- Holds 37 °C water around eight glass vessels; the user must see the vessels and the water level.
- Datum: underside of the plate it hangs from, and the middle of the vessel group.
- Vessels: 106 mm outside, round-bottomed, 152.5 mm deep, at x ±70 and ±210, y ±70.
- Plate threads: M4 at x ±291, y −93, −28, 42 and 107.
- Front posts: 19 mm, at x ±283, y −148. Leg faces: y 182.5. The bath leaves sideways between them, through 321 mm.
- The base lies 229 mm below the plate.
- Each end wall takes an M20 bulkhead hose fitting with a 32 mm flange: outlet low on the left, inlet high on the right.
- Load: 18 kg of water.
- 500 a year.

The user has to see in, and 500 a year does not pay for an injection mould this large. I therefore vacuum form clear PETG, which stands 37 °C water.

Forming asks for 3° of draft and generous corners: 35 mm upright and 16 mm at the floor. The body is 556 × 314 mm at the top and 184 mm deep, which leaves 26.9 mm under the vessels and 45 mm above the base.

The flange is 318 mm deep, 3 mm less than the way out, and its front corners are cut back 40 mm to clear the posts. Eight 5 mm holes meet the plate's threads.

The outlet is 150 mm down. Some 3 mm lower, its 32 mm flange would ride on the floor radius. The price is about 3.6 litres that do not drain. The inlet is 40 mm down. Three level marks are engraved 0.5 mm deep in the front. 
Forming stretches the sheet inside the flange to about 2.6 times its area, so 5 mm sheet would leave walls of 1.9 mm on average, and less at the floor's corners. I therefore form the bath from 12 mm sheet, which leaves some 4.6 mm on average, and have its flange milled down to 5 mm from above. The model shows walls and floor at that average; the floor's corners come out thinner. The sag of these walls under water needs a test.

The model, in FreeCAD:

```python
"""Bath. The origin lies in the underside of the plate, 7 mm behind the middle of the vessel group."""

import math
import FreeCAD as App
import Part
from FreeCAD import Vector

DOWN = Vector(0, 0, -1)
PITCH = 140
BATH_W, BATH_D, BATH_H, BATH_Y, BATH_WALL = 556, 314, 184, 177, 4.6  # the wall is what forming leaves of 12 mm sheet, on average
BATH_R, BATH_FLOOR_R, BATH_DRAFT = 35, 16, 3
FLANGE_T = 5  # milled down from the sheet's 12, from above
FLANGE_W, FLANGE_D, FLANGE_NOTCH = 600, 318, 40  # unscrewed, the bath slides out sideways between a post and a leg, 321 apart
STRIP_X = 291
STRIP_YS = (-100, -35, 35, 100)
PORT_THREAD, DRAIN_DEPTH, INLET_DEPTH = 20, 150, 40  # depths below the vessel plate
LEVEL_X, LEVEL_DEPTHS, LEVEL_MARK = -PITCH, (8, 53, 65), (30, 2, 0.5)  # water levels on the front wall: length, width and depth of a mark


def drill(shape, d, at, depth, way=DOWN):
    return shape.cut([Part.makeCylinder(d / 2, depth, point, way) for point in at])


def both_sides(half):
    """A closed outline from its right half, listed front to rear."""
    return [*half, *((-x, y) for x, y in half[::-1])]


STRIP_SCREWS = [(s * STRIP_X, BATH_Y + y) for s in (-1, 1) for y in STRIP_YS]


def rounded_rectangle(w, d, r, z):
    x, y = w / 2 - r, d / 2 - r
    centres = [(x, y), (-x, y), (-x, -y), (x, -y)]
    arcs = [Part.makeCircle(r, Vector(cx, cy, z), Vector(0, 0, 1), 90 * k, 90 * (k + 1)) for k, (cx, cy) in enumerate(centres)]
    edges = []
    for k, arc in enumerate(arcs):
        following = arcs[(k + 1) % 4]
        edges += [arc, Part.makeLine(arc.Vertexes[-1].Point, following.Vertexes[0].Point)]
    return Part.Wire(edges)


def bath_body(inset):
    w, d, r = BATH_W - 2 * inset, BATH_D - 2 * inset, BATH_R - inset
    floor = inset - BATH_H
    draw_in = -floor * math.tan(math.radians(BATH_DRAFT))
    bottom = rounded_rectangle(w - 2 * draw_in, d - 2 * draw_in, r - draw_in, floor)
    top = rounded_rectangle(w, d, r, 0)
    body = Part.makeLoft([bottom, top], True, True)
    floor_edges = [e for e in body.Edges if e.CenterOfMass.z < floor + 0.1]
    return body.makeFillet(BATH_FLOOR_R - inset, floor_edges)


def bath_port(side, depth):
    """The outer face of an end wall at that depth; z points out of the bath."""
    lean = math.radians(BATH_DRAFT)
    origin = Vector(side * (BATH_W / 2 - depth * math.tan(lean)), 0, -depth)
    return App.Placement(origin, App.Rotation(Vector(0, 0, 1), Vector(side * math.cos(lean), 0, -math.sin(lean))))


BATH_PORTS = [bath_port(-1, DRAIN_DEPTH), bath_port(1, INLET_DEPTH)]
BATH_HOLES = [Vector(x, y - BATH_Y, 0) for x, y in STRIP_SCREWS]


def bath_flange():
    """The front corners are cut back to clear the posts."""
    w, d = FLANGE_W / 2, FLANGE_D / 2
    points = [Vector(x, y, 0) for x, y in both_sides([(w - FLANGE_NOTCH, -d), (w, FLANGE_NOTCH - d), (w, d)])]
    return Part.Face(Part.makePolygon(points + points[:1]))


def level_floor(depth):
    """The y of the floor of a level mark at that depth."""
    return depth * math.tan(math.radians(BATH_DRAFT)) - BATH_D / 2 + LEVEL_MARK[2]


def level_slot(depth):
    length, width = LEVEL_MARK[:2]
    r = width / 2
    a = length / 2 - r
    y = level_floor(depth)

    def at(x, z):
        return Vector(LEVEL_X + x, y, z - depth)

    outline = Part.Wire([
        Part.makeLine(at(-a, r), at(a, r)),
        Part.Arc(at(a, r), at(a + r, 0), at(a, -r)).toShape(),
        Part.makeLine(at(a, -r), at(-a, -r)),
        Part.Arc(at(-a, -r), at(-a - r, 0), at(-a, r)).toShape(),
    ])
    return Part.Face(outline).extrude(Vector(0, -1, 0))


bath = bath_body(0)
bath = bath.fuse(bath_flange().extrude(DOWN * FLANGE_T)).removeSplitter()
bath = bath.cut(bath_body(BATH_WALL))
bath = drill(bath, 5, BATH_HOLES, FLANGE_T)
for port in BATH_PORTS:
    bath = drill(bath, PORT_THREAD + 1, [port.Base], BATH_WALL + 1, port.Rotation.multVec(DOWN))
for depth in LEVEL_DEPTHS:
    bath = bath.cut(level_slot(depth))

result = bath.removeSplitter()
Part.show(result)
```
